A lever that shuts a cocktail shaker swings on a 4 mm pin at the front of a robot gripper's shelf, and this part carries the pin. From the shelf's front edge and top face, the pin lies 10 mm forward and 5 mm up, across the shelf; the lever is 8 mm thick with a hub of 6.5 mm radius and swings through 76°. An air cylinder stands on the shelf 23 mm behind the edge, its links sweep down to 11 mm above the top face, a knock can press the pin with 690 N along the shelf, and 300 sets are built a year.

The pin hangs in front of the shelf, so the block stands on the shelf and reaches 17 mm past its edge as a fork. The lever then swings free of the shelf.

- The slot is 8.4 mm wide, 0.2 mm clear of the lever on each side. It ends 9.5 mm behind the pin, so the hub turns freely.
- The cheeks are 6.8 mm thick. At 690 N the pin presses on them with 690 / (2 × 6.8 × 4) = 13 MPa, which 6061-T6 bears without a bush.
- The block is 10 mm high, under the links, and 28 mm long, which leaves 12 mm to the cylinder.
- Two M4 threads behind the slot take screws from below. At about 4 kN each they hold 1.2 kN by friction.

Outline, slot and threads are milled from above in one set-up. The pin hole is then drilled through both cheeks at once, so its halves line up.

CAD program (build123d, mm):

```python
"""Pivot block. The shelf's front edge is at x = -121 and its top face at z = -99; x points back to the cylinder, z up."""

import math
from typing import NamedTuple
from build123d import *

LEAD_IN = 0.5
DOWEL_TRAVEL = 1  # a slotted hole is so much longer than wide; this block has none
PITCH = {2.5: 0.45, 3: 0.5, 4: 0.7, 5: 0.8, 6: 1.0, 8: 1.25}
Y = Vector(0, 1, 0)
Z = Vector(0, 0, 1)
SHELF_T = 4
SHELF_Z = -103
PIVOT = (-131, -94)
PIN_D = 4
PIN_PLAY = 0.1
SIDE_PLAY = 0.2
PIVOT_BLOCK, PIVOT_SCREWS = (28, 22, 10), [(-115, -6), (-115, 6)]
LEVER_T = 8


def rod(d, start, way, length):
    return Solid.make_cylinder(d / 2, length, Plane(start, z_dir=way))


def cone(d0, d1, start, way, length):
    return Solid.make_cone(d0 / 2, d1 / 2, length, Plane(start, z_dir=way))


def outline(circles, y=0, inset=0):
    """Arcs and their tangents round the circles (x, z, radius), at y."""
    rounds = [(x, z, r - inset) for x, z, r in circles]
    pairs = list(zip(rounds, rounds[1:] + rounds[:1]))
    normals = [math.atan2(z1 - z0, x1 - x0) - math.acos((r0 - r1) / math.hypot(x1 - x0, z1 - z0)) for (x0, z0, r0), (x1, z1, r1) in pairs]
    edges = []
    for ((x, z, r), (x1, z1, r1)), a, b in zip(pairs, normals[-1:] + normals, normals):
        sweep = (b - a) % math.tau if r > 0 else -((a - b) % math.tau)
        arc = [Vector(x + r * math.cos(t), y, z + r * math.sin(t)) for t in (a, a + sweep / 2, b)]
        edges += [Edge.make_three_point_arc(*arc), Edge.make_line(arc[2], (x1 + r1 * math.cos(b), y, z1 + r1 * math.sin(b)))]
    return Wire(edges)


def plan(circles, z=0, inset=0):
    """The same outline lying flat: circles are (x, y, radius)."""
    return outline(circles, -z, inset).rotate(Axis.X, -90)


class Holes(NamedTuple):
    """Holes of one size: their mouths, the way into the metal, and how they are made (drill, tap, ream, sink, spot, slot, mill, bore, or seat: too large to bore, so finish-milled)."""

    name: str
    mouths: list
    way: Vector
    how: str
    d: float
    depth: float
    run: Vector | None = None  # the way in which a slot is long


def slot_outline(holes, mouth):
    return plan([(end * DOWEL_TRAVEL / 2, 0, holes.d / 2) for end in (-1, 1)]).moved(Plane(mouth, holes.run, holes.way).location)


def hole_shape(holes, mouth):
    mouth, way, d, depth = Vector(mouth), holes.way, holes.d, holes.depth
    if holes.how == "sink":
        return [cone(d + 2, 0, mouth - way, way, d / 2 + 1)]
    if holes.how == "slot":
        return [Solid.extrude(Face(slot_outline(holes, mouth - way)), way * (depth + 1))]
    shape = [rod(d, mouth - way, way, depth + 1)]
    if holes.how in ("bore", "seat"):
        shape.append(cone(d + 2 * LEAD_IN, d, mouth, way, LEAD_IN))
    if holes.how in ("drill", "tap", "ream"):
        core, deep = pilot(holes)
        shape += [rod(core, mouth, way, deep)] * (core < d) + [cone(core, 0, mouth + way * deep, way, 0.3 * core)]
    return shape


def pilot(holes):
    """Diameter and depth of the drill that comes first."""
    if holes.how == "tap":
        return holes.d - PITCH[holes.d], holes.depth + 2 * PITCH[holes.d]
    return (round(holes.d - 0.2, 1), holes.depth + 1) if holes.how == "ream" else (holes.d, holes.depth)


def cut(*shapes):
    add(list(shapes), mode=Mode.SUBTRACT)


def drill(table):
    cut(*(shape for holes in table for mouth in holes.mouths for shape in hole_shape(holes, mouth)))


def at_y(y, spots, x=0, z=0):
    return [Vector(x + u, y, z + v) for u, v in spots]


def at_z(z, spots, x=0, y=0):
    return [Vector(x + u, y + v, z) for u, v in spots]


SHELF_TOP = SHELF_Z + SHELF_T
PIVOT_REAR = PIVOT[0] - 7 + PIVOT_BLOCK[0]
PIVOT_HOLES = [
    Holes("Shelf screws", at_z(SHELF_TOP + PIVOT_BLOCK[2], PIVOT_SCREWS), -Z, "tap", 4, PIVOT_BLOCK[2] + 1.5),
    Holes("Pin", at_y(PIVOT_BLOCK[1] / 2, [PIVOT]), -Y, "drill", PIN_D + PIN_PLAY, PIVOT_BLOCK[1] + 0.5),
]


def pivot_block_outline():
    long, wide, high = PIVOT_BLOCK
    with BuildSketch(Plane.XY.offset(SHELF_TOP)) as top:
        with Locations((PIVOT_REAR - long / 2, 0)):
            RectangleRounded(long, wide, 2)
        with Locations((PIVOT[0] - 4, 0)):
            RectangleRounded(27, LEVER_T + 2 * SIDE_PLAY, 3.2, mode=Mode.SUBTRACT)
    return top.sketch


top = pivot_block_outline()
with BuildPart() as pivot:
    extrude(top, PIVOT_BLOCK[2])
    drill(PIVOT_HOLES)

result = pivot.part
```
